Datum: wheel axle; u rearward, v up, w outward from the motor's face (mm).
- Job: inner half of a gearbox that is also the swing arm of a floor robot's left wheel; 50,000 a year.
- Axle bush, 8.2 outside: (0, 0), w −8 to 2.1.
- Pivot rod, 4 mm: (−48, −11), between ears at w −19.7 and 11.2; swing 25°.
- Motor: (−48, 12), spigot 6.4, two M2 threads 17 apart, 78° from u.
- Gears: 35 across at (0, 0); 25 and 28.5 on 2 mm pins at (−33.4, 8.8), (−21.3, −3.8). Their hubs start at w 2.3, 2.5 and 6.
- Outer half: meets at w 6.5; 2.2 mm screws at (−42.5, −4.5), (−12.9, 17.2), (15.2, −15.2).
- Spring leg: pushes up with 34 N at (−57.5, −5), w −1.2.
- Spring coil: round the pivot's axis, 9.1 inside, 12.1 outside, w −18.8 to −0.4.
- Up-stop: roof at v 27, above u −10.
- Switch plunger: tip (−51.8, −18.3), w −2; pressed 1 mm near 20° drop.
- Tyre's face: w −1; hollow inside radius 24 to w −8.
- Wheel load: 17 N at w −10. Hair, dust, grease.

One piece has to hold axle, motor and pivot in line, so all three sit in this half. It is injection moulded in ABS and parted at the seam. The bores for bush and pivot are cored with draft, then cut straight in one jig, which keeps the two axes parallel. The bush is pressed into an 8.12 mm seat in a 12 mm boss that reaches into the hollow wheel.

An 8 mm tube, 30.5 mm long, fills the space between the ears with 0.2 mm at each end. Its length keeps the arm from tilting under the offset wheel load. A 2.5 mm plate ties the tube to the motor's lower screw and to the block that takes the spring's 34 N.

A post rises to v 27 as the up-stop, and a 2.9 mm peg below the pivot works the switch. Side walls are 1.8 mm and the floor 2 mm. A rebate 1 mm deep round the seam takes the other half's lip, to hold grease in and hair out.

The model, in build123d:

```python
"""Left arm case. X is u, Y is v and Z is w: the part lies with its outward side up."""

import math
from build123d import *

ADD = Mode.ADD
CUT = Mode.SUBTRACT
LEFT, RIGHT = SIDES = (-1, 1)
ORIGIN = [(0, 0)]


def polar(radius, angle, centre=(0, 0)):
    return centre[0] + radius * math.cos(math.radians(angle)), centre[1] + radius * math.sin(math.radians(angle))


def heading(a, b):
    return math.degrees(math.atan2(b[1] - a[1], b[0] - a[0]))


def centres(mesh):
    return mesh[0] * (mesh[1] + mesh[2]) / 2


def apex(a, to_a, b, to_b):
    """The point to_a from a and to_b from b, left of the way from a to b."""
    span = math.dist(a, b)
    return polar(to_a, heading(a, b) + math.degrees(math.acos((to_a**2 + span**2 - to_b**2) / (2 * to_a * span))), a)


DRAFT = 0.6
WALL = 2.0
HEAVY_WALL = 2.5
SMALL_CLEAR = 2.5
PIN_D = 2.0
PIN_TIGHT = 1.98
WHEEL_R = 35.0
ARM_R = 19.9
ARM_SPLIT = 6.5
WHEEL_MESHES = [(0.5, 12, 48), (0.6, 12, 46), (0.8, 12, 42)]  # module, pinion, wheel
ARM_MOTOR, ARM_PIVOT = (-48.0, 12.0), (-48.0, -11.0)
ARM_GEAR_2 = polar(centres(WHEEL_MESHES[2]), 190)
ARM_GEAR_1 = apex(ARM_MOTOR, centres(WHEEL_MESHES[0]), ARM_GEAR_2, centres(WHEEL_MESHES[1]))
MOTOR_HOLES, MOTOR_TURN = 8.5, heading(ARM_MOTOR, ARM_GEAR_1) + 90
ARM_MOTOR_SCREWS = [polar(MOTOR_HOLES, MOTOR_TURN + a, ARM_MOTOR) for a in (0, 180)]
ARM_SCREWS, ARM_PAD = [(-42.5, -4.5), polar(21.5, 127), polar(21.5, -45)], -10.0
ARM_RIBS = (250, 268, 286)  # across the underside, by their angles about the second gear
PIVOT_RUN = 4.1
PIVOT_TUBE = 8.0
PIVOT_W = (-19.5, 11.0)
COIL_R = 5.3
COIL_WIRE = 1.5
COIL_REST = -9.5
LIFT_CAM = polar(8.3, -93, ARM_PIVOT)
WELL_ROOF = 62.0
AXLE_D = 5.0


def outline(corners):
    """A closed sketch; a corner (x, y, r) is rounded."""
    with BuildSketch() as sketch:
        Polygon(*[c[:2] for c in corners], align=None)
        for x, y, radius in (c for c in corners if len(c) == 3 and c[2]):
            fillet(sketch.vertices().sort_by_distance((x, y, 0))[0], radius)
    return sketch.sketch


def rect(x0, x1, y0, y1, radius=0):
    return outline([(x0, y0, radius), (x1, y0, radius), (x1, y1, radius), (x0, y1, radius)])


def centred(size, at=(0, 0), radius=0, more=0):
    return rect(at[0] - size[0] / 2 - more, at[0] + size[0] / 2 + more, at[1] - size[1] / 2 - more, at[1] + size[1] / 2 + more, radius)


def around(*circles):
    """The outline that a band takes round circles (x, y, r), listed anticlockwise."""
    ways = [heading(a, b) - math.degrees(math.acos((a[2] - b[2]) / math.dist(a[:2], b[:2]))) for a, b in zip(circles, circles[1:] + circles[:1])]
    with BuildSketch() as sketch:
        with BuildLine():
            for k, (x, y, r) in enumerate(circles):
                CenterArc((x, y), r, ways[k - 1], (ways[k] - ways[k - 1]) % 360)
                following = circles[(k + 1) % len(circles)]
                Line(polar(r, ways[k], (x, y)), polar(following[2], ways[k], following))
        make_face()
    return sketch.sketch


def bar(a, b, width):
    return Pos(*a) * Rot(Z=heading(a, b)) * rect(0, math.dist(a, b), -width / 2, width / 2)


def handed(sketch, hand):
    """The sketch as drawn, or mirrored across X."""
    with BuildSketch() as other:
        add(sketch)
        if hand < 0:
            mirror(about=Plane.XZ, mode=Mode.REPLACE)
    return other.sketch


def prism(sketches, z0, z1, mode=ADD, angle=DRAFT, plane=Plane.XY, edge=0.0):
    """Extrudes from level z0 to z1, narrowing by the draft angle on the way; edge: the radius round its far end."""
    way, solids = plane.z_dir * math.copysign(1, z1 - z0), []
    for face in (f for s in (sketches if isinstance(sketches, list) else [sketches]) for f in s.faces()):
        with BuildPart() as feature:
            extrude(plane.offset(z0) * face, abs(z1 - z0), dir=way)
            if angle:
                draft([f for f in feature.faces() if abs(f.normal_at().dot(way)) < 0.5], Plane(plane.offset(z0).origin, z_dir=way), angle)
            if edge:
                fillet(feature.faces().sort_by(Axis((0, 0, 0), way))[-1].edges(), edge)
        solids.append(feature.part)
    add(solids, mode=mode)


def straight(sketches, z0, z1, mode=ADD, plane=Plane.XY):
    prism(sketches, z0, z1, mode, 0, plane)


def turned(profile, places=ORIGIN, mode=ADD, plane=Plane.XY):
    """Revolves a profile (r, z), given by its corners or as a sketch, about an upright axis at each place."""
    with BuildPart() as feature:
        revolve(Plane.XZ * (outline(profile) if isinstance(profile, list) else profile), Axis.Z)
    add([plane.location * Pos(*place) * feature.part for place in places], mode=mode)


def taper(height, angle=DRAFT):
    return abs(height) * math.tan(math.radians(angle))


def posts(places, diameter, z0, z1, mode=ADD, plane=Plane.XY, angle=DRAFT, edge=0.0):
    """Round bosses or cores, of this diameter at z0 and drafted toward z1."""
    turned([(0, z0), (diameter / 2, z0), (diameter / 2 - taper(z1 - z0, angle), z1, edge), (0, z1)], places, mode, plane)


def rounds(places, diameter, z0, z1, mode=ADD, plane=Plane.XY):
    turned([(0, z0), (diameter / 2, z0), (diameter / 2, z1), (0, z1)], places, mode, plane)


def holes(places, diameter, z0, z1, plane=Plane.XY):
    rounds(places, diameter, z0, z1, CUT, plane)


def seats(places, diameter, mouth, bottom, lead=0.3, land=None):
    """Bores with a lead-in chamfer at the mouth; with a land at the bottom, the rest is drafted."""
    r, way = diameter / 2, math.copysign(1, bottom - mouth)
    inward = mouth + way * lead
    wide = r + taper(abs(bottom - inward) - land, 1.1) if land else r
    turned([(0, mouth), (wide + lead, mouth), (wide, inward), *([(r, bottom - way * land)] if land else []), (r, bottom), (0, bottom)], places, CUT)


def radial(radius, angle, sketch):
    """The sketch moved out to the radius and turned to the angle."""
    return Rot(Z=angle) * Pos(radius, 0) * sketch


WHEEL_MOTOR = (24.4, 30.8, 6.4, 1.5, 2.0, 6.2, MOTOR_HOLES, 2.0)
BUSH, BUSH_DRILL, BUSH_SEAT = (AXLE_D + 0.06, 8.2, -8.0, 2.1), 7.9, 8.12


def arm_plan(hand, inset=0.0):
    corners = [(0, 0, ARM_R), (*ARM_MOTOR_SCREWS[0], 5), (*ARM_MOTOR, 7.5), (*ARM_MOTOR_SCREWS[1], 5), (*ARM_GEAR_2, 16.8)]
    return handed(around(*[(x, y, r - inset) for x, y, r in corners]), hand)


def in_arm(hand, *places):
    return [(u, hand * v) for u, v in places]


def arm_ribs(hand):
    return [handed(Pos(*ARM_GEAR_2) * radial(16.8, a, centred((2, 1.4))), hand) for a in ARM_RIBS]


def arm_web(hand):
    """It ties the upper screw's boss to the wall."""
    return handed(centred((3.8, 2.6), (ARM_SCREWS[1][0], ARM_SCREWS[1][1] + 1.9)), hand)


side = LEFT
drilled = True

hand, rest = -side, (ARM_PIVOT[0] + COIL_REST, ARM_PIVOT[1] + COIL_R + COIL_WIRE / 2 + 1.7)
boss = (*ARM_PIVOT, PIVOT_TUBE / 2 + 0.4)
with BuildPart() as case:
    prism(arm_plan(hand), ARM_SPLIT, 0, angle=1)
    prism(arm_ribs(hand), ARM_SPLIT, 0, angle=1)
    prism(handed(rect(ARM_PAD - 2.2, ARM_PAD + 2.2, 20, WELL_ROOF - WHEEL_R), hand), ARM_SPLIT, 0)
    prism([handed(plan, hand) for plan in (around(boss, (*ARM_SCREWS[0], 2.3)), around(boss, (*LIFT_CAM, 1.6)), bar(ARM_PIVOT, ARM_MOTOR_SCREWS[1], WALL), outline([ARM_PIVOT, ARM_SCREWS[0], ARM_MOTOR_SCREWS[1]]))], ARM_SPLIT, 0, angle=1)
    straight(handed(around((*ARM_PIVOT, 3), (*ARM_SCREWS[0], 2), (*ARM_MOTOR_SCREWS[1], 4), (*rest, 3.1)), hand), 0, HEAVY_WALL)
    prism(handed(centred((5, 3.4), rest, 0.8), hand), 0, -3.5)
    posts(in_arm(hand, LIFT_CAM), 2.9, 0, -4)
    posts(in_arm(hand, *ARM_SCREWS), 5.3, ARM_SPLIT, 0, angle=1)
    prism(arm_plan(hand, 1.8), ARM_SPLIT + 1, WALL, CUT, 1)
    straight(arm_plan(hand, 0.85), ARM_SPLIT - 1, ARM_SPLIT + 1, CUT)
    posts(in_arm(hand, *ARM_SCREWS), 5.1, 1, ARM_SPLIT, angle=1)
    prism(arm_web(hand), 1, ARM_SPLIT - 1, angle=1)
    for root, end in zip((0, ARM_SPLIT), PIVOT_W):
        posts(in_arm(hand, ARM_PIVOT), PIVOT_TUBE, root, end)
    posts(ORIGIN, 12, 1, BUSH[2], angle=1)
    posts(in_arm(hand, ARM_GEAR_1), 5, 1, 2.3)
    posts(in_arm(hand, ARM_GEAR_2), 5, 1, 5.8, angle=1)
    posts(ORIGIN, BUSH_DRILL - 0.3, BUSH[2], WALL, CUT)
    holes(in_arm(hand, ARM_GEAR_1), PIN_D + 0.05, 1, 3)
    holes(in_arm(hand, ARM_GEAR_2), PIN_TIGHT, WALL, 7)
    holes(in_arm(hand, ARM_MOTOR), WHEEL_MOTOR[2] + 0.1, -1, 3)
    holes(in_arm(hand, *ARM_MOTOR_SCREWS), 2.2, -1, 3)
    posts(in_arm(hand, *ARM_SCREWS), SMALL_CLEAR + 0.1, ARM_SPLIT, 0, CUT, angle=1)
    turned([(0, PIVOT_W[0]), (1.88, PIVOT_W[0]), (1.6, ARM_SPLIT), (1.66, PIVOT_W[1]), (0, PIVOT_W[1])], in_arm(hand, ARM_PIVOT), CUT)
    if drilled:  # both bores are cored with draft, and then cut straight in one jig
        seats(ORIGIN, BUSH_SEAT, BUSH[2], WALL)
        holes(in_arm(hand, ARM_PIVOT), PIVOT_RUN, *PIVOT_W)

result = case.part
```
